A robot's forearm extends by two tubes that slide inside two fixed ones. The part sits on the hidden end of each sliding tube and guides it.

- Fixed tube: drawn, 28.4 mm bore, not machined inside.
- Sliding tube: 24.86 mm outside, bonded to the part.
- Guide band: PTFE, 5.8 mm wide and 1.55 mm thick, carried by the part.
- On one tube the part holds a bronze nut, 12 mm in diameter and 20 mm long, that a lead screw pushes. On the other it holds a magnet, 12 mm in diameter and 10 mm long, for the end switches. One design for both.
- Push and pull: 400 N at most. Side load at the band: 150 N.
- With the slide drawn in, the part's end face is the stop.
- Four a year.

Nut and magnet share a diameter, so one turned 6061 piece with a 12.06 mm bore serves both tubes. The bore is 10 mm deep, the magnet's length, and the nut's other half reaches into the sliding tube. Its bond carries 400 / (π x 12 x 10) = 1.1 MPa.

Behind it a 25 mm socket, 20 mm deep, takes the tube with a thin glue line. The bond there sees only about 0.25 MPa.

The drawn bore can't be trusted as a running surface for metal. I make the body 27.8 mm, 0.3 mm clear all round, and let only the band touch. Its groove is 6 mm wide with a 25 mm floor, which brings the band to 28.1 mm. The groove lies over the thick end, where 6.5 mm of wall remains below it; over the socket the wall is only 1.4 mm.

The model, in CadQuery:

```python
"""Slide piston."""

import cadquery as cq

TUBE_PLAY = 0.3
GLUE_GAP = 0.06
INNER_D = 25
OUTER_STOCK = (32, 1.8)
PISTON_LENGTH = 30
PISTON_END = 10
NUT_D = 12
GUIDE_GROOVE = (2, 8)
EDGE = 0.3

OUTER_BORE = OUTER_STOCK[0] - 2 * OUTER_STOCK[1]
PISTON_D = OUTER_BORE - 2 * TUBE_PLAY

piston = (
    cq.Workplane("XY")
    .circle(PISTON_D / 2)
    .extrude(PISTON_LENGTH)
    .faces(">Z")
    .workplane()
    .cboreHole(NUT_D + GLUE_GAP, INNER_D, PISTON_LENGTH - PISTON_END)
)

# lead-in chamfers: both ends, then the nut bore where it meets the inner step
piston = piston.edges("<Z or >Z").chamfer(EDGE)
piston = piston.edges(cq.selectors.RadiusNthSelector(0)).edges(">Z").chamfer(EDGE)

groove = (
    cq.Workplane("XY", origin=(0, 0, GUIDE_GROOVE[0]))
    .circle(PISTON_D / 2 + 1)
    .circle(INNER_D / 2)
    .extrude(GUIDE_GROOVE[1] - GUIDE_GROOVE[0])
)

result = piston.cut(groove)
```
